Below the blades of a turbomolecular pump, a smooth sleeve of 110 mm turns clockwise, seen from above, at 49,200 rpm; a fixed part round it must use that motion to drive the gas down and hold back several millibars. Heights count from the base's top face, on which the part rests, centred in a 160 mm bore whose floor is at -40 mm. The sleeve reaches from -36 to 10 mm, its hub to 11 mm, and it may grow by 0.1 mm in radius; at 12 mm the part carries the first stator disc, with a rim from 152 to 159.8 mm, and centres a ring of 165.8 mm whose recess is 160.16 mm wide. Yearly need: 1,500.

Gas clings to the moving sleeve and is led down by twelve right-hand grooves in the bore, 4 mm wide along the axis and 2.5 mm deep, with a lead of 78 mm. That is a slope of atan(78 / (π × 110.7)) = 12.6°. Clockwise drag in a right-hand groove moves the gas downward.

The bore is 110.7 mm. Its gap of 0.35 mm limits backflow and still leaves 0.25 mm when the sleeve has grown. The tube ends level with the sleeve at -36 mm, so 4 mm stay free above the floor for the gas to turn.

At the top a cone gathers the gas from the blades and opens into the grooves 6 mm below the rim. The rim is stepped to 160 mm, to carry the stator disc and centre the next ring.

It is turned from aluminium 6061-T6, with a short pilot of 159.94 mm. The grooves are open at both ends, so a tool as wide as they are across their slope, 4 × cos 12.6° = 3.9 mm, can run through. Outside, 125 mm leaves 4.6 mm of wall behind them.

The part in CadQuery (millimetres):

```python
"""Drag stator."""

import cadquery as cq

BASE_H = 78
SPIGOT_H = 10
POCKET_D = 160
TIP_D = 150
GAP = 1
NEST_D = 160
NEST_H = 1.5
SPACER_D = 165.8
DRAG_Z = 91
DRAG_HUB_H = 8
SLEEVE_D = 110
SLEEVE_Z = 52
DRAG_GAP = 0.35
STARTS = 12
LEAD = 78
GROOVE_W = 4
OUTER_GROOVE = 2.5
DRAG_TUBE_D, DRAG_PILOT, DRAG_MOUTH = 125, 3, 6


def nest(top):
    """The part's stepped top, which takes the stator disc's rim and centres the next ring."""
    return [
        (SPACER_D / 2, top - NEST_H - 0.3),
        (SPACER_D / 2 - 0.3, top - NEST_H),
        (NEST_D / 2, top - NEST_H),
        (NEST_D / 2, top - 0.2),
        (NEST_D / 2 - 0.2, top),
        (TIP_D / 2 + GAP, top),
    ]


def drag_groove(r0, r1, bottom, top, left):
    z = bottom - GROOVE_W - 1
    path = cq.Wire.makeHelix(LEAD, top - z + 1, r0, center=cq.Vector(0, 0, z), lefthand=left)
    return (
        cq.Workplane("XZ")
        .polyline([(r0, z), (r1, z), (r1, z + GROOVE_W), (r0, z + GROOVE_W)])
        .close()
        .sweep(path, isFrenet=True, combine=False)
    )


top = DRAG_Z + DRAG_HUB_H + GAP - BASE_H - SPIGOT_H
foot = SLEEVE_Z - BASE_H - SPIGOT_H
bore, pilot = SLEEVE_D / 2 + DRAG_GAP, POCKET_D / 2 - 0.03

stator = (
    cq.Workplane("XZ")
    .polyline([
        (bore, foot),
        (DRAG_TUBE_D / 2 - 0.5, foot),
        (DRAG_TUBE_D / 2, foot + 0.5),
        (DRAG_TUBE_D / 2, -DRAG_PILOT),
        (pilot - 0.5, -DRAG_PILOT),
        (pilot, -DRAG_PILOT + 0.5),
        (pilot, 0),
        (SPACER_D / 2 - 0.3, 0),
        (SPACER_D / 2, 0.3),
        *nest(top),
        (bore + OUTER_GROOVE + 1, top - DRAG_MOUTH),
        (bore, top - DRAG_MOUTH),
    ])
    .close()
    .revolve(360, (0, 0, 0), (0, 1, 0))
)

groove = drag_groove(bore - 1, bore + OUTER_GROOVE, foot, top - DRAG_MOUTH, left=False).val()
grooves = (
    cq.Workplane("XY")
    .polarArray(0, 180 / STARTS, 360, STARTS)
    .eachpoint(lambda loc: groove.moved(loc))
)

result = stator.cut(grooves)
```
